The battery of a cleaning robot is drawn out to the rear. A closing part on its back face ties it to two short posts, and comes out with it.

Heights are from the chassis plate, on which the part stands.

- The battery weighs 37 kg and is 300 mm wide. Its back has four M8 threads, 100 mm either side of the middle, 50 and 210 mm up.
- The posts are 20 mm square steel, 115 mm high. Their axes are 36 mm either side of the middle and 16 mm behind the battery's back. They stay with this part, and are bolted to the chassis from below.
- Allow for accelerations of 4 m/s²: the battery then pulls with up to 148 N.
- The bay is 312 mm wide.
- Damp air, some splashing. Yearly need: 300.

Between the battery's back and the posts' front faces there are 16 − 10 = 6 mm. A flat plate of 6 mm S235 fills that gap exactly, so the posts weld straight to it and no spacers are needed.

The plate is 270 mm wide and 244 mm high, enough to surround the four battery screws and still pass the bay with 21 mm to spare on each side. The screw holes are 9 mm for M8, and the upper corners are rounded to 8 mm. It is laser-cut with no bends, and painted once the posts are welded on, as bare S235 rusts in damp air.

The load hardly matters. The upper two screws take half of the 148 N, 95 mm above the posts' ends, which bends the plate by 7.0 N m. The posts hold the plate only over their own 2 × 20 mm. Over that width the section modulus is 40 × 6² / 6 = 240 mm³, so the stress is about 29 MPa, an eighth of the yield strength of S235.

The part in OpenSCAD (millimetres):

```openscad
// Battery gate, drawn lying flat, about the middle of its foot: y is the height, and z looks from the battery to the posts.

$fn = 96;

CLEAR_8 = 9;  // clearance hole
TRAY_T = 6;
TRAY_L = 270;
TRAY_H = 244;
GATE_SCREWS = [for (x = [100, -100], z = [50, 210]) [x, z]];
CORNER_R = 8;
eps = 0.01;

// A plate with a square foot and rounded top corners.
module post_outline(width, below, above, r = CORNER_R) {
    hull() {
        translate([-width / 2, -below])
            square([width, below + above - r]);
        for (x = [-1, 1] * (width / 2 - r))
            translate([x, above - r])
                circle(r);
    }
}

difference() {
    linear_extrude(TRAY_T)
        post_outline(TRAY_L, 0, TRAY_H);

    for (p = GATE_SCREWS)
        translate([p[0], p[1], -eps])
            cylinder(d = CLEAR_8, h = TRAY_T + 2 * eps);
}
```
